Four charge lights show on top of a drone's battery pack. We need what fills their openings and brings the light out, 60,000 sets a year.

Datum: the pack's centreline, y rearward, z above ground. The openings are slots with round ends, 1.8 mm wide, centred at y 51, 56.3, 63 and 71.3; they are 2.8, 4.2, 5.6 and 7.2 mm long. The lid around them is 1.2 mm thick and gently curved: its outside is at z 71.3 at y 36, 69.8 at y 62 and 66.7 at y 85. The LEDs sit on a board whose top is at z 62.3. A button's flange ends at y 42.5.

The surface should be flush, so that nothing catches in a bag, and the lights should look dark when they are off.

Four loose slivers, the smallest 2.6 mm long, would be slow to fit by hand. They are joined here by a bar under the lid, so one piece goes in with one movement and is bonded there.

Smoked polycarbonate passes the LEDs' light but looks dark when they are off, and it doesn't crack when the pack is dropped as acrylic might.

Each window is 1.6 mm wide, which leaves 0.1 mm all round in its slot. The tops follow the lid's curve and end flush with it. The bar is 4.8 mm wide and 28.3 mm long, so it overlaps the slots on every side and gives the adhesive a face; it also stops the windows from being pushed out. It is about 1.2 mm thick and curved like the lid's inside. It ends at y 48, clear of the button.

The guide's underside is 6 mm above the board at the first light and 4 mm at the last. With nothing between the LEDs, the first would throw roughly 30% as much light on the next window, 5.3 mm away, as on its own, and the charge could be misread. The board's designer is therefore asked for a strip of soft black foam, open-celled and fine, stuck on around the LEDs: 8 mm wide, 28 mm long and 7 mm thick, from y 48.2 to 76.2. Its four openings are as long as the lid's slots, which leaves 1.8 mm of foam between them, but 3 mm wide, so that a strip that sits 0.5 mm to one side doesn't shade the windows. When the board is fitted, the bar squeezes the foam to 6.2 mm at the front end and 3.3 mm at the rear, so each LED shines only on its own window. Little light strays through the bar: polycarbonate bends what enters to within 39° of upright, which is 1 mm sideways before it meets the lid, and the next window starts 1.9 mm from the opening.

The part in CadQuery (millimetres):

```python
"""Light guide."""

import math
import cadquery as cq

WALL = 1.2
BACK = [(-58, 57, 22.6, 56.5, 27, 56.1, 0.1, 55.8), (-45, 60.3, 21.6, 59.6, 27, 58.5, 0.1, 57.9),
        (-30, 63.6, 20.3, 63, 26.5, 60.1, 0.15, 59.5), (-10, 67.5, 19, 66.9, 25.5, 61.9, 0.9, 60.8),
        (11, 70.2, 18, 69.6, 24.6, 62.2, 1.2, 60.9), (36, 71.3, 17.4, 70.7, 24.2, 61.3, 1.2, 59.8),
        (62, 69.8, 15.9, 69.3, 24.2, 61, 1.2, 59.5), (85, 66.7, 13.8, 66.2, 24.2, 60.2, 1.2, 58.7),
        (102, 63.4, 12, 62.9, 24.2, 59.1, 1.2, 57.6)]
LIGHTS, LIGHT_W = [(51, 2.6), (56.3, 4), (63, 5.4), (71.3, 7)], 1.6  # y and length of the four charge lights


def back(depth=0.0):
    """All that lies under the sculpted back: crown, creases, hollow flanks and shoulders; depth gives a surface below it."""
    sections = []
    for y, crown, xc, zc, xv, zv, step, shoulder in BACK:
        slope = math.atan2(zc - zv, xv - xc)
        xc, zc, crown, shoulder = xc - depth * slope * 0.8, zc - depth, crown - depth, shoulder - depth
        xv, zv = (xv - depth * 0.3, zv - depth - step) if depth else (xv, zv)
        hollow = ((xc + xv) / 2 - 0.17 * (zc - zv) * math.sin(slope), (zc + zv) / 2 - 0.24 * (zc - zv) * math.cos(slope) - 0.02)
        rest = [(xv, zv), *([] if depth else [(xv + 0.15 + step * 0.2, zv - step)]), (45, shoulder - 0.4), (45, 25)]
        section = (
            cq.Workplane("XZ", origin=(0, y, 0))
            .moveTo(-xc, zc)
            .threePointArc((0, crown), (xc, zc))
            .threePointArc(hollow, (xv, zv))
            .polyline(rest + [(-x, z) for x, z in reversed(rest)])
            .threePointArc((-hollow[0], hollow[1]), (-xc, zc))
            .close()
        )
        sections.append(section.val())
    return cq.Workplane(obj=cq.Solid.makeLoft(sections))


def make_light_guide():
    first, last = LIGHTS[0][0] - 3, LIGHTS[-1][0] + 5
    # bar, which squeezes the foam around the board's LEDs
    guide = (
        cq.Workplane("XY", origin=(0, (first + last) / 2, 60))
        .box(4.8, last - first, 15, centered=(True, True, False))
        .intersect(back(WALL + 0.03))
    )
    skin = back()
    for y, length in LIGHTS:
        light = (
            cq.Workplane("XY", origin=(0, y, 65))
            .rect(LIGHT_W, length)
            .extrude(10)
            .edges("|Z")
            .fillet(LIGHT_W / 2 - 0.1)
        )
        guide = guide.union(light.intersect(skin))
    return guide.cut(back(2 * WALL))


result = make_light_guide()
```
